The machinery bay of a refrigerated counter is open at the back, and a fan pushes the condenser's warm air out there through a bore of 199 mm. The cover for this opening must let the air out and keep a 12 mm test finger away from the fan and terminals.

Seen from the bay's inner lower corner, the opening is 430 mm wide, and a board closes it above at 721 mm. Flat flanges 20 mm wide run up both sides, with M4 nuts at x = 11 and 419, at heights of 50, 360 and 670 mm. A kitchen wall may stand 25 mm behind the flanges. The cover comes off for servicing, carries no load, and is needed 1,500 times a year in warm, sometimes damp air.

A flat sheet does this job: 0.8 mm galvanised steel, 430 x 719 mm, which leaves 2 mm under the board. It is out of sight, so stainless would add cost for nothing.

The slots are 50 x 8 mm, too narrow for the 12 mm finger. Six columns of 24 give 144 x 386 = 55,600 mm², against 31,100 mm² for the fan's bore, so the cover doesn't throttle the flow. The pitch of 60 x 24 mm leaves webs of 10 and 16 mm, and the field stays 40 mm from the side edges, clear of the flanges.

So many equal slots suit a turret punch with one slot tool. Six 4.8 mm holes let M4 screws find their nuts with some play. There are no bends, so the cover lies flat on its flanges and takes up little of the space to the wall.

The part in FreeCAD (millimetres):

```python
"""Back cover. x runs from the counter's left side, y back from its front frame, z up from the floor.
The bay's inner lower corner, on the flanges' outer face, is at (1584, 600, 110)."""

import FreeCAD as App
import Part
from FreeCAD import Vector

CLEAR = 4.8
LENGTH, CAB_L = 2014, 1584
DEPTH = 600
BASE_Z = 110
ROOF_Z = 831
SKIN = 0.8
BACK_VENT, BACK_VENT_PITCH, BACK_VENT_COUNT, BACK_VENT_Z = (50, 8), (60, 24), (6, 24), 460
BACK_SCREWS = [(x, z) for x in (CAB_L + 11, LENGTH - 11) for z in (160, 470, 780)]

panel = Part.makeBox(
    LENGTH - CAB_L, SKIN, ROOF_Z - 2 - BASE_Z, Vector(CAB_L, DEPTH, BASE_Z)
)

r = BACK_VENT[1] / 2
a = BACK_VENT[0] / 2 - r
outline = Part.Wire([
    Part.LineSegment(Vector(-a, 0, -r), Vector(a, 0, -r)).toShape(),
    Part.Arc(Vector(a, 0, -r), Vector(a + r, 0, 0), Vector(a, 0, r)).toShape(),
    Part.LineSegment(Vector(a, 0, r), Vector(-a, 0, r)).toShape(),
    Part.Arc(Vector(-a, 0, r), Vector(-a - r, 0, 0), Vector(-a, 0, -r)).toShape(),
])
vent = Part.Face(outline).extrude(Vector(0, SKIN, 0))

vents = [
    vent.translated(Vector(
        (CAB_L + LENGTH) / 2 + (i - (BACK_VENT_COUNT[0] - 1) / 2) * BACK_VENT_PITCH[0],
        DEPTH,
        BACK_VENT_Z + (j - (BACK_VENT_COUNT[1] - 1) / 2) * BACK_VENT_PITCH[1],
    ))
    for i in range(BACK_VENT_COUNT[0])
    for j in range(BACK_VENT_COUNT[1])
]

screws = [
    Part.makeCylinder(CLEAR / 2, SKIN, Vector(x, DEPTH, z), Vector(0, 1, 0))
    for x, z in BACK_SCREWS
]

result = panel.cut(vents + screws)
Part.show(result)
```
